Datum: the paddle shaft's axis; distances to the right are from the handle's centre plane.

- The operator's right thumb turns this paddle to drive a pallet truck forwards or backwards, with the hand still on the grip.
- It turns 15 degrees each way in a 14.3 mm hole in the handle's wall, whose outer face is 31 mm to the right.
- It drives a square steel shaft, 7.94 mm, that ends 47 mm to the right with an M4 thread in its end. A rotor's hub on the shaft ends at 23.8 mm.
- The grip passes under the paddle. Its top is 14 to 18 mm below the axis, and it reaches 17 mm behind it.
- Thumb force: a few newtons in use, 50 N when pushed hard, up to 40 mm below the axis.
- Bare or gloved hands, 0 to 40 °C.
- 2,000 a year.

The thumb needs a face on either side of the axis, so the paddle is a saddle over the grip. Behind the grip a flap hangs to 42 mm below the axis, with a wing above it that runs outwards. In front is a rounded lobe, 43 mm long.

It is moulded in glass-filled nylon, pulled along the shaft. The flap is about 25 mm wide, and its draft thins it from 3.5 mm next to the handle to 2.8 mm at its outer edge. A 50 N push near its lower edge, 30 mm from the root, gives about 36 MPa at the mean thickness of 3.15 mm. The saddle and the lobe are hollowed from the side next to the handle, so that thick sections don't sink.

A 14 mm journal, 8 mm long, turns in the handle's wall and leaves the paddle's face 1 mm clear of it. The square hole narrows by half a degree per side to about 8.04 mm, and fits the bar most closely near the bar's end. An M4 screw in a 10 mm recess holds the paddle on the shaft.

The model, in FreeCAD:

```python
"""Right paddle. The z axis is the shaft's axis and points right; z = 0 is 32 mm from the handle's centre plane. x points forwards, y up."""

from math import atan2, copysign, cos, radians, tan
import FreeCAD as App
import Part
from FreeCAD import Vector

PADDLE_Y = (32, 57, 75)
JOURNAL_D = 14
SQUARE = 7.938
SQUARE_END = 47


def outline(*corners, inset=0):
    """A closed wire through corners (x, y) or (x, y, radius), counterclockwise, moved inwards by the inset."""
    points = [Vector(c[0], c[1], 0) for c in corners]
    bends = []
    for i, c in enumerate(corners):
        corner = points[i]
        before = (corner - points[i - 1]).normalize()
        after = (points[(i + 1) % len(points)] - corner).normalize()
        turn = atan2(before.cross(after).z, before.dot(after))
        bisector = (after - before).normalize()
        shift = copysign(inset, turn)
        corner = corner + bisector * (shift / cos(turn / 2))
        if len(c) == 3:
            radius = c[2] - shift
            tangent = radius * tan(abs(turn) / 2)
            middle = corner + bisector * (radius / cos(turn / 2) - radius)
            bends.append((corner - before * tangent, middle, corner + after * tangent))
        else:
            bends.append((corner, None, corner))

    edges = []
    for (start, middle, end), following in zip(bends, bends[1:] + bends[:1]):
        if middle is not None:
            edges.append(Part.Arc(start, middle, end).toShape())
        edges.append(Part.LineSegment(end, following[0]).toShape())
    return Part.Wire(edges)


def drafted(corners, height, draft):
    """A solid on the outline through corners, which narrows upwards by the draft."""
    bottom = outline(*corners)
    top = outline(*corners, inset=height * tan(radians(draft))).translated(Vector(0, 0, height))
    return Part.makeLoft([bottom, top], True, True)


def boss(d, start, end, draft):
    """A cylinder on the shaft's axis, which narrows from start to end by the draft."""
    length = abs(end - start)
    direction = Vector(0, 0, 1 if end > start else -1)
    return Part.makeCone(d / 2, d / 2 - length * tan(radians(draft)), length, Vector(0, 0, start), direction)


def paddle_body():
    """A saddle over the grip with two thumb wings, drawn along the shaft from the face next to the handle."""
    saddle, wing = (y - PADDLE_Y[0] for y in PADDLE_Y[1:])
    # the wings are straight along the mould's pull
    lower_wing = drafted([(-29, -8, 2), (-24.4, -8, 2), (-26.4, 13, 2), (-31, 13, 2)], wing - 3, 0.8)
    grip = drafted(
        [(-31, -43), (-27.5, -43), (-27.5, -10, 8), (16, -10, 4), (16, 6, 4), (0, 10.5, 14), (-30, 4, 3)],
        saddle, 0.8)
    thumb = Part.Face(outline((-42, 0), (16, 0), (12, wing - 4, 6), (0, wing - 4, 6),
                              (-8, saddle + 1), (-14, saddle + 1), (-41, saddle - 2, 13))).extrude(Vector(0, 0, 80))
    # x to y, y to z, z to x
    thumb.Placement = App.Placement(Vector(-40, 0, 0), App.Rotation(Vector(1, 1, 1), 120))
    upper_wing = drafted([(11, -9, 6), (30, -4, 7), (30, 13, 7), (11, 7, 6)], wing, 2)
    top_edges = [e for e in upper_wing.Edges if e.CenterOfMass.z > wing - 0.01]
    upper_wing = upper_wing.makeFillet(4.2, top_edges)
    return lower_wing.fuse(grip).common(thumb).fuse(upper_wing).removeSplitter()


def make_right_paddle():
    length, wing, end = (y - PADDLE_Y[0] for y in (*PADDLE_Y[1:], SQUARE_END))
    wing_pocket = drafted([(13.5, -5.7, 3), (27.5, -2.1, 4.5), (27.5, 9.5, 4.5), (13.5, 5, 3)], wing - 3, 2)
    saddle_pocket = drafted(
        [(-26.5, -7.5, 2), (12, -7.5, 1.5), (18, -3, 1.5), (18, 3, 1.5), (0, 7.9, 11.5), (-26.5, 2.2, 1)],
        length - 2.5, 0.8)
    half = (SQUARE + 0.5) / 2
    square = drafted([(-half, -half), (half, -half), (half, half), (-half, half)], end + 8, 0.5)
    square.translate(Vector(0, 0, -8))
    screw_hole = Part.makeCylinder(4.5 / 2, wing + 20, Vector(0, 0, -10))
    return (
        paddle_body()
        .cut(wing_pocket)
        .cut(saddle_pocket)
        .fuse(boss(JOURNAL_D + 2.6, length - 1, 0, draft=0.8))
        .fuse(boss(JOURNAL_D, 0, -8, draft=0.5))
        .cut(square)
        .cut(boss(10, length, end + 3, draft=1))
        .cut(screw_hole)
        .removeSplitter()
    )


result = make_right_paddle()
Part.show(result)
```
